The last pinion of a pan-tilt gearbox drives the output wheel: 32 hardened teeth of module 0.8, shift -0.14, at 17 mm between centres. Heights are from the case floor. Bushes with 4 mm bores support it from -2.9 to 0.5 mm and from 20.06 to 23.46 mm; a separate pinion with a 4.03 mm bore must idle on the same axis from 0.6 to 10.86 mm; the driving wheel, with a 6.4 mm bore, lies from 11.26 to 13.76 mm, and the output wheel from 13.96 to 19.96 mm. The torque is 2.2 N m running and 3.9 N m at a motor stall, at about 3 rpm in grease, with under 100,000 load cycles a flank in twenty years, and 3,000 are needed a year.

This mesh carries the highest force in the gearbox, 2.2 N m / 4.05 mm = 540 N, so teeth and axle are cut from one piece of 16MnCr5. A loose pinion would need a bore through its 6.6 mm root.

Ten teeth of module 0.8 fit the centre distance, and a +0.4 shift leaves almost no undercut. They are 6.2 mm long and cover the whole output wheel. Estimated flank pressure is 1,630 MPa running and 2,180 stalled, to be tested. Case-hardening to 60 HRC allows about 2,400 for so few turns.

Below the teeth, a knurled 6.42 mm spigot takes the driving wheel. Then the spindle runs on at 3.97 mm through the idling pinion into the lower bush. A short journal of the same size enters the upper one. The whole piece is 26.3 mm long, and both journals are ground in one holding after hardening, so they share one axis.

CAD program (OpenSCAD, mm):

```openscad
// Output pinion. Cut on its own spindle, whose long end also carries the second pinion.

$fn = 96;

BOX_H = 25;
LID_T = 3.04;  // one diameter of thread for the M3 screws
CASE_FLOOR = 1.4;
// end play; running clearance and interference on diameter; lead-in chamfers
PLAY = 0.1;
RUN = 0.03;
PRESS = 0.02;
EDGE = 0.3;
LEAD_ANGLE = 30;  // of the lead-ins on the thin ends of the pinions, from the axis
SHAFT_COLLAR_T = 0.4;
FLANGE_T = 0.5;
PIN_D = 4;
PIN_BUSH_SEAT = 2.9;
PRESSURE_ANGLE = 20;
BACKLASH = 0.04;
MODULE = 0.8;
PINION_TEETH = 10;
PINION_SHIFT = 0.4;
WHEEL_W_3 = 2.5;  // by stage
WHEEL_W_4 = 6;
WHEEL_GAP = 0.2;  // between wheels that overlap
SPIGOT_D = 6.4;  // knurled, in the wheel of the stage before; a hardened wheel's bore is ground down to its core, which the knurl bites
FLOOR_Z = CASE_FLOOR - BOX_H;
BUSH_IN = LID_T + PLAY;
LEAD_IN = EDGE * tan(LEAD_ANGLE);
COLLAR_Z = -BUSH_IN - PLAY - SHAFT_COLLAR_T;  // its underside, on the output wheel
WHEEL_Z_4 = COLLAR_Z - WHEEL_W_4;
WHEEL_Z_3 = WHEEL_Z_4 - WHEEL_GAP - WHEEL_W_3;
PINION_Z = WHEEL_Z_3 - EDGE;
SPIGOT_L = EDGE + WHEEL_W_3;
PINION_L = -LID_T - FLANGE_T - PLAY - PINION_Z;
PIN_ENDS = [FLOOR_Z - PIN_BUSH_SEAT - PINION_Z, -2 * PLAY - PINION_Z];
eps = 0.01;


function polar(radius, angle) = radius * [cos(angle), sin(angle)];

// Points of the arc from a through b to c, without c itself.
function arc(a, b, c, steps) =
    let (
        u = b - a,
        v = c - a,
        centre = a + [v.y * (u * u) - u.y * (v * v), u.x * (v * v) - v.x * (u * u)] / (2 * cross(u, v)),
        p = a - centre,
        q = c - centre,
        from = atan2(p.y, p.x),
        sweep = atan2(cross(p, q), p * q)
    )
    [for (i = [0 : steps - 1]) centre + polar(norm(p), from + sweep * i / steps)];

// The solid of revolution with its half section through these (diameter, z) points.
module turned(profile) {
    rotate_extrude()
        polygon([for (p = profile) [p[0] / 2, p[1]]]);
}

// Involute teeth, one of them on +x; radial below the base circle.
module teeth_outline(m, teeth, shift) {
    alpha = PRESSURE_ANGLE;
    pitch = m * teeth / 2;
    base = pitch * cos(alpha);
    root = pitch - (1.25 - shift) * m;
    tip = pitch + (1 + shift) * m;
    thick = m * (PI / 2 + 2 * shift * tan(alpha)) - BACKLASH;
    middle = 0.55 * base + 0.45 * tip;

    function flank(r, k, side) =
        let (
            roll = acos(min(base / r, 1)),
            half = (thick / 2 / pitch + tan(alpha) - tan(roll)) * 180 / PI - alpha + roll
        )
        polar(r, k * 360 / teeth + side * half);

    polygon([
        for (k = [0 : teeth - 1])
            each concat(
                [flank(root, k, -1)],
                arc(flank(base, k, -1), flank(middle, k, -1), flank(tip, k, -1), 12),
                arc(flank(tip, k, -1), polar(tip, k * 360 / teeth), flank(tip, k, 1), 4),
                arc(flank(tip, k, 1), flank(middle, k, 1), flank(base, k, 1), 12),
                [flank(base, k, 1)],
                arc(flank(root, k, 1), polar(root, (k + 0.5) * 360 / teeth), flank(root, k + 1, -1), 6)
            )
    ]);
}

// z = 0 is the end of the spigot.
module pinion() {
    d = SPIGOT_D + PRESS;
    turned([
        [0, 0], [d - 2 * LEAD_IN, 0], [d, EDGE],
        [d, SPIGOT_L + eps], [0, SPIGOT_L + eps]
    ]);
    translate([0, 0, SPIGOT_L])
        linear_extrude(PINION_L - SPIGOT_L)
            teeth_outline(MODULE, PINION_TEETH, PINION_SHIFT);
}

module spindle() {
    d = PIN_D - RUN;
    low = PIN_ENDS[0];
    high = PIN_ENDS[1];
    turned([
        [0, low], [d - 2 * EDGE, low], [d, low + EDGE],
        [d, high - EDGE], [d - 2 * EDGE, high], [0, high]
    ]);
}

union() {
    pinion();
    spindle();
}
```
